This piece is the stem of a robot's neck and the housing of the pitch joint at its top; one is made a year. Distances run along the pitch axis from the moving cheek's inner face. A 17 x 26 x 5 bearing with a 28 mm flange bears on the housing at 1.6 mm. The reducer's cup, 28 mm across, turns behind it, and its fixed ring, 40 x 5 mm with six M2.5 screws on a 35 mm circle, seats at 24.8. The motor's spigot enters the same seat, and the motor's body begins at 31. The block below lies 86 mm under the axis, with M4 screws ±8 mm fore and aft at 25.3. M2.5 screws hold boards and covers; they enter threads in the stem by 5 mm from each face, at ±16, 70 mm below the axis, and centrally at 40 and 32 below. Covers leave 31 mm fore and aft at the waist. Peak torque is 11 N m, indoors.

The reducer needs its bearing and ring on one axis, so both seats belong in one solid piece. I mill it from 6061. The bores shrink from the motor's side inward, 40, 29.6 and 26.02 mm, so one set-up cuts them all.

The barrel is 44 mm across, which leaves 2 mm round the ring's seat. That seat is 6 mm deep: 5 for the ring and 1 for the motor's spigot. The ring's threads go 6.5 mm deep into the thicker wall behind.

Below the barrel a flat stem, 11 mm thick, leaves room for a board on each face. It is 37 mm wide at the foot, for the boards' screws, and 24 at the waist, inside the covers. There the peak torque bends it with 11,000 / (11 x 24² / 6) = 10.4 MPa. Rounded transitions join the widths. Two M4 threads, 9.5 mm deep, hold the foot. The four M2.5 holes across the stem are threaded right through. The piece is tumbled, then painted with its bores, threads and seating faces masked.

The model, in FreeCAD:

```python
"""Pitch housing. The origin lies 130 mm below the pitch axis, midway between the moving cheeks.
z runs up the stem and y along the pitch axis; the inner face from which the brief measures is at y = -28.8."""

import math
import FreeCAD as App
import Part
from FreeCAD import Vector

PITCH = {2.5: 0.45, 4: 0.7}
STEM_THREAD = 9.5
LEAD_IN = 0.3
BOND = 0.04  # play of a bonded metal seat


class MINI:
    w, lip = 3, 0.6


class F6803:
    od, lip = 26, 1
    seat = od + BOND / 2  # for a bonded outer ring


HUB_LIP = 0.6
LEAD_ROOM = 3


class LARGE:
    """The heights in a joint follow from its reducer and its motor."""
    od, bearing, cup, depth = 44, F6803, 7.6, 17.2
    spline_d, spline_w, pcd, screw, room = 40, 5, 35, 2.5, 29.6
    stack, winding = 8, 2.5
    face = HUB_LIP + bearing.lip
    spline = cup + depth
    spline_top = spline + spline_w
    top = spline_top + 1
    stack_z = top + winding
    wall = stack_z + stack + winding + LEAD_ROOM
    back = wall + MINI.w - MINI.lip
    length = back + 8.4
    thread, floor = 2.6 * screw, cup - 1.2


LOWER_L = 130
CHEEK_Y = LARGE.length / 2
SPLIT_Y = LARGE.top - CHEEK_Y  # where a housing ends and its motor begins
SERVO_SCREW_X = 16
RING_Z = (38, 44)
STEM_W, STEM_Y, STEM_SCREW_X = 37, -9, 8
STEM_NECK_W = 24
STEM_NECK_Z = 76
STEM_MIDDLE = (STEM_Y + SPLIT_Y) / 2
CONE_BOARD_Z = 60
WAIST_SCREWS = (90, 98)
STEM_COVER_SCREWS = [(x, CONE_BOARD_Z) for x in (-SERVO_SCREW_X, SERVO_SCREW_X)] + [(0, z) for z in WAIST_SCREWS]
X, Y, Z = Vector(1, 0, 0), Vector(0, 1, 0), Vector(0, 0, 1)


def hole(part, d, at, way, depth):
    return part.cut(Part.makeCylinder(d / 2, depth, at, way))


def seat(part, d, at, way, depth):
    """A reamed or bored hole with its lead-in."""
    part = hole(part, d, at, way, depth)
    return part.cut(Part.makeCone(d / 2 + LEAD_IN, d / 2 - LEAD_IN, 2 * LEAD_IN, at, way))


def tapped(part, d, at, way, depth):
    """A blind thread, drilled three pitches deeper."""
    part = hole(part, d, at, way, depth)
    return hole(part, d - PITCH[d], at, way, depth + 3 * PITCH[d])


def circle(d, count, start=0):
    return [(d / 2 * math.cos(a), d / 2 * math.sin(a)) for a in (math.radians(start + 360 * k / count) for k in range(count))]


def corner(before, at, after, radius):
    """Start, middle and end of the arc that rounds a corner."""
    u = (before - at).normalize()
    v = (after - at).normalize()
    angle = u.getAngle(v) / 2
    reach = radius / math.tan(angle)
    middle = at + (u + v).normalize() * (radius / math.sin(angle) - radius)
    return [at + u * reach, middle, at + v * reach]


def joint_bores(part, j, at):
    """Seats for the output bearing and the circular spline, with room for the cup."""
    up = at.Rotation.multVec(Z)
    down = up * -1

    def point(x, y, z):
        return at.multVec(Vector(x, y, z))

    part = seat(part, j.bearing.seat, point(0, 0, j.face), up, j.cup)
    part = hole(part, j.room, point(0, 0, j.floor), up, j.depth + 2)
    part = seat(part, j.spline_d, point(0, 0, j.top), down, j.top - j.spline)
    for x, y in circle(j.pcd, 6):
        part = tapped(part, j.screw, point(x, y, j.spline), down, j.thread)
    return part


# its z runs along the pitch axis from the moving cheek's inner face
PITCH_JOINT = App.Placement(Vector(0, -CHEEK_Y, LOWER_L), App.Rotation(Z, X, Y, "ZXY"))

# the neck flares into the round joint with a radius of 8
flare_r = 8
axis = Vector(0, SPLIT_Y, LOWER_L)
flare_x = STEM_NECK_W / 2 + flare_r
flare_z = LOWER_L - math.sqrt((LARGE.od / 2 + flare_r) ** 2 - flare_x ** 2)
centre = Vector(flare_x, SPLIT_Y, flare_z)
inward = (axis - centre).normalize()
flare = [centre - X * flare_r, centre + (inward - X).normalize() * flare_r, centre + inward * flare_r]

foot = Vector(STEM_W / 2, SPLIT_Y, RING_Z[1])
shoulder = Vector(STEM_W / 2, SPLIT_Y, STEM_NECK_Z - 8)
neck = Vector(STEM_NECK_W / 2, SPLIT_Y, STEM_NECK_Z)
half = [foot] + corner(foot, shoulder, neck, 4) + corner(shoulder, neck, flare[0], 8) + flare
other = [Vector(-p.x, p.y, p.z) for p in half]

edges = [
    Part.LineSegment(other[0], half[0]).toShape(),
    Part.Arc(half[-1], axis + Z * (LARGE.od / 2), other[-1]).toShape(),
]
for points in (half, other):
    for k in (0, 3, 6):
        edges.append(Part.LineSegment(points[k], points[k + 1]).toShape())
        edges.append(Part.Arc(points[k + 1], points[k + 2], points[k + 3]).toShape())
profile = Part.Wire(Part.sortEdges(edges)[0])
stem = Part.Face(profile).extrude(Vector(0, STEM_Y - SPLIT_Y, 0))

barrel = Part.makeCylinder(LARGE.od / 2, LARGE.top - LARGE.face, axis, Y * -1)
housing = stem.fuse(barrel).removeSplitter()
housing = joint_bores(housing, LARGE, PITCH_JOINT)
for x, z in STEM_COVER_SCREWS:
    housing = hole(housing, 2.5, Vector(x, SPLIT_Y, z), Y * -1, SPLIT_Y - STEM_Y)
for side in (-1, 1):
    housing = tapped(housing, 4, Vector(side * STEM_SCREW_X, STEM_MIDDLE, RING_Z[1]), Z, STEM_THREAD)

result = housing.removeSplitter()
Part.show(result)
```
